Job: support one end of a wooden rotor and take its drive from a flexible shaft. Datum: the rotor-side face of the bearing, measured along the axis.
- Rotor: its end face lies 18 mm behind the datum, a pine board 25.4 mm thick with a central hole of 9.6 mm, 45 deep. Turning or pulling out is not allowed.
- Bearing: bore 8 mm, width 7. The axle must be fixed in it both ways, with the last fastening put on from the drive end.
- From 11.7 mm ahead, a fixed bore of 8 mm surrounds the axle.
- Flexible shaft: its casing seats 33 mm ahead. A 2.6 mm square core sticks out 9.5 mm toward the rotor and slides 2.5 mm each way.
- Torque: 0.1 N m in play, 0.9 N m if the rotor is held.
- 130 turns a minute, indoors. Only one is made.

Everything lies on one axis, so the axle is turned from 9.525 mm bright free-cutting bar. The shank runs 63 mm back from the shoulder: 18 mm to the wood and 45 in it. It is glued there, and a 3 mm cross hole, 28 mm inside the wood, takes a pin that carries torque and pull.

The shoulder stops the bearing on one side. The journal is 8.005 mm, a light press. A groove, 7.6 mm across and 0.9 wide, takes a circlip that slides on over the end.

Ahead of it a 6 mm stub passes the 8 mm bore with 1 mm all round and ends 30 mm from the datum, 3 short of the casing's seat. Its socket is 2.7 mm square and 9 deep. The core enters 6.5 mm, so it can slide 2.5 either way and still hold by 4. The drilled pilot runs on for the broach's chips. Over the square's corners 1.1 mm of wall is left; at 0.9 N m the shear there is about 25 MPa.

The model, in CadQuery:

```python
"""Drive axle."""

import math
import cadquery as cq

POST_W, POST_X = 54, 216
ROTOR_X = 2
ROTOR_L = 316
BEARING_W = 7
AXLE_D = 9.525
AXLE_SEAT = 45
JOURNAL_END = 2.4
FIXED_JOURNAL_D = 8.005
AXLE_GROOVE, AXLE_CLIP_T, STUB_D = 7.6, 0.8, 6  # DIN 471 8 x 0.8, which goes on over the axle's end
PIN_D = 3
PIN_BACK = 28
HOUSING_L = 13
HOUSING_LIP_T = 2
STRAP_T = 3.04
STRAP_X = POST_X - POST_W / 2
NEAR_BEARING_X = STRAP_X - HOUSING_L + HOUSING_LIP_T
NOSE_L = 19
SOCKET, SOCKET_PILOT, SOCKET_DEPTH, SOCKET_ROOM, SOCKET_GAP = 2.7, 2.8, 9, 11.5, 3  # the core may slide 2.5 each way as the casing bends
NOSE_SEAT_X = STRAP_X + STRAP_T + NOSE_L
LEAD, CLIP_PLAY = 0.4, 0.1  # lead-in chamfers; a clip's groove is wider than the clip
DRIVE_AXLE_L = NEAR_BEARING_X - ROTOR_X - ROTOR_L / 2 + AXLE_SEAT  # from the shoulder to the inner end
DRIVE_STUB_END = NOSE_SEAT_X - SOCKET_GAP - NEAR_BEARING_X
DRILL_POINT = math.tan(math.radians(90 - 118 / 2))


def turned(points):
    """A turned piece from its half section's (radius, z) points."""
    return cq.Workplane("XZ").polyline(points).close().revolve(360, (0, 0), (0, 1))


def core_socket(mouth):
    """The square socket for the core's 2.6 end, with chip room behind it."""
    r = SOCKET_PILOT / 2
    bottom = mouth - SOCKET_ROOM
    pilot = turned([(0, mouth), (r, mouth), (r, bottom), (0, bottom - r * DRILL_POINT)])
    square = cq.Workplane("XY", origin=(0, 0, mouth)).rect(SOCKET, SOCKET).extrude(-SOCKET_DEPTH)
    return pilot.union(square)


shank = DRIVE_AXLE_L
journal_d = FIXED_JOURNAL_D
journal_l = BEARING_W
stub_end = DRIVE_STUB_END

r, j, tip = AXLE_D / 2, journal_d / 2, journal_l + JOURNAL_END
end = [(STUB_D / 2, tip), (STUB_D / 2, stub_end - LEAD), (STUB_D / 2 - LEAD, stub_end), (0, stub_end)]
shaft = turned([(0, -shank), (r - LEAD, -shank), (r, LEAD - shank), (r, 0), (j, 0), (j, tip - LEAD), *end])

clip_groove = (
    cq.Workplane("XY", origin=(0, 0, journal_l))
    .circle(r)
    .circle(AXLE_GROOVE / 2)
    .extrude(AXLE_CLIP_T + CLIP_PLAY)
)
pin_hole = (
    cq.Workplane("XZ", origin=(0, 0, AXLE_SEAT - PIN_BACK - shank))
    .circle(PIN_D / 2)
    .extrude(AXLE_D, both=True)
)

result = shaft.cut(clip_groove).cut(pin_hole).cut(core_socket(stub_end))
```
